- Keeps the screw cap of a charging port from getting lost at the poolside.
- Datum: centre of the cap's top when it is shut.
- The cap is 28 mm across and 16 mm high. In its top is a hole of 3.8 mm through 1.4 mm of wall, with a chamber 6.6 mm wide and 1.6 mm deep below.
- It comes off in five turns and rises 7.5 mm; the strap must not turn with it. The port's mouth stands higher than its thread: the cap must rise 11.4 mm in all before it can go aside.
- A slot of 9.4 × 2.9 mm in the cover lies 20 mm behind the axis, long side across. The cover's underside there is 26 mm below the datum, with free room beneath.
- Must go in by hand from above, and stay in when the cap is pulled.
- Sun, chlorine, salt; bent at every charge.
- One a robot, 30,000 a year.

The strap has to follow the cap upward, let it spin and then bend aside. A soft moulding in TPE does all three in one piece, with no swivel to assemble.

At the cap end is a stud with a 3.4 mm neck in the 3.8 mm hole and a 4.8 mm head, which is pushed through and turns freely in the chamber. From there the strap runs 20 mm back, clear of the cap's ribs, and down through the slot. It is 9 mm wide and 2.4 mm thick, so it slides with about 0.2 mm each side.

The lower end has a barb 4 mm across with a tapered tip. It squeezes through the 2.9 mm slot and then holds. With the cap shut, its shoulders lie 12 mm below the cover. The thread needs 7.5 mm of that, and the cap clears the port's mouth at 11.4 mm, so only 0.6 mm is to spare and the leg must not be made shorter. The mould parts in the strap's middle plane.

The model, in FreeCAD:

```python
"""Tether. The strap from the cap's top down through the deck, where it slides up as far as its barb; drawn in side view."""

import math
import FreeCAD as App
import Part
from FreeCAD import Vector

PAD_Y = -125
PORT_PAD_Z = 217
CAP_H = 16
TETHER_Y = -105
CAP_Z, TETHER_DECK, TETHER_LIFT = PORT_PAD_Z + 0.1, 10, 12


def lean(height, draft=1.0):
    return abs(height) * math.tan(math.radians(draft))


def oblong(length, width, r, z, at=(0, 0)):
    x, y = length / 2 - r, width / 2 - r
    centres = [(x, y), (-x, y), (-x, -y), (x, -y)]
    arcs = [
        Part.makeCircle(r, Vector(at[0] + cx, at[1] + cy, z), Vector(0, 0, 1), 90 * i, 90 * (i + 1))
        for i, (cx, cy) in enumerate(centres)
    ]
    edges = []
    for arc, following in zip(arcs, arcs[1:] + arcs[:1]):
        edges += [arc, Part.makeLine(arc.Vertexes[-1].Point, following.Vertexes[0].Point)]
    return Part.Wire(edges)


def slab(at, length, width, r, z0, z1, draft=1.0):
    """A rib, wall or pocket with round corners: full size at z0, narrowing toward z1 by its draft."""
    less = lean(z1 - z0, draft)
    return Part.makeLoft([oblong(length, width, r, z0, at), oblong(length - 2 * less, width - 2 * less, max(r - less, 0.3), z1, at)], True, True)


def turned(profile):
    """A body of revolution about y from its corners: (r, y)."""
    points = [Vector(r, y, 0) for r, y in profile]
    face = Part.Face(Part.makePolygon(points + points[:1]))
    return face.revolve(Vector(0, 0, 0), Vector(0, 1, 0), 360)


def blend(points, trims):
    """A closed outline through corners, each eased over its trim."""
    edges = []

    def step(i, j):
        way = points[j % len(points)] - points[i]
        return points[i] + way * (trims[i] / way.Length)

    for i, corner in enumerate(points):
        if trims[i]:
            curve = Part.BezierCurve()
            curve.setPoles([step(i, i - 1), corner, step(i, i + 1)])
            edges.append(curve.toShape())
        edges.append(Part.makeLine(step(i, i + 1), step((i + 1) % len(points), i)))
    return Part.Wire(edges)


def shifted(points, by, z):
    """The corners at height z of a closed line that runs beside the given one, to its left."""
    corners, out = [Vector(x, y, z) for x, y in points], []
    ways = [(b - a).normalize() for a, b in zip(corners, corners[1:] + corners[:1])]
    for i, corner in enumerate(corners):
        a, b = ways[i - 1], ways[i]
        out.append(corner + Vector(-(a + b).y, (a + b).x, 0) * (by / (1 + a.dot(b))))
    return out


def drafted(corners, trims, z0, z1, draft=1.0):
    """An anticlockwise outline drawn from z0 to z1 with draft."""
    ends = ((z0, 0), (z1, lean(z1 - z0, draft)))
    return Part.makeLoft([blend(shifted(corners, by, z), trims) for z, by in ends], True, True)


back, barb = TETHER_Y - PAD_Y, PORT_PAD_Z - CAP_Z - CAP_H - TETHER_DECK - TETHER_LIFT
outline = [(0, 0), (back - 1.2, 0), (back - 1.2, barb), (back - 2, barb), (back - 0.6, barb - 4), (back + 0.6, barb - 4), (back + 2, barb), (back + 1.2, barb), (back + 1.2, 3), (0, 3)]

strap = [drafted(outline, (0, 1.5, 0, 0, 0, 0, 0, 0, 3.5, 0), 0, z, 0.75) for z in (4.5, -4.5)]
button = turned([(0, -2.8), (1.5, -2.8), (2.4, -1.9), (2.4, -1.6), (1.7, -1.6), (1.7, 0.03), (4.6, 0.03), (4.6, 2.2), (3.8, 2.97), (0, 2.97)])
rib = slab((3, 0), 11, 4.6, 2.2, 2.5, 3.9, 10).rotated(Vector(0, 0, 0), Vector(1, 0, 0), -90)

result = strap[0].fuse(strap[1]).removeSplitter()
result = result.fuse(button).removeSplitter()
result = result.fuse(rib).removeSplitter()
Part.show(result)
```
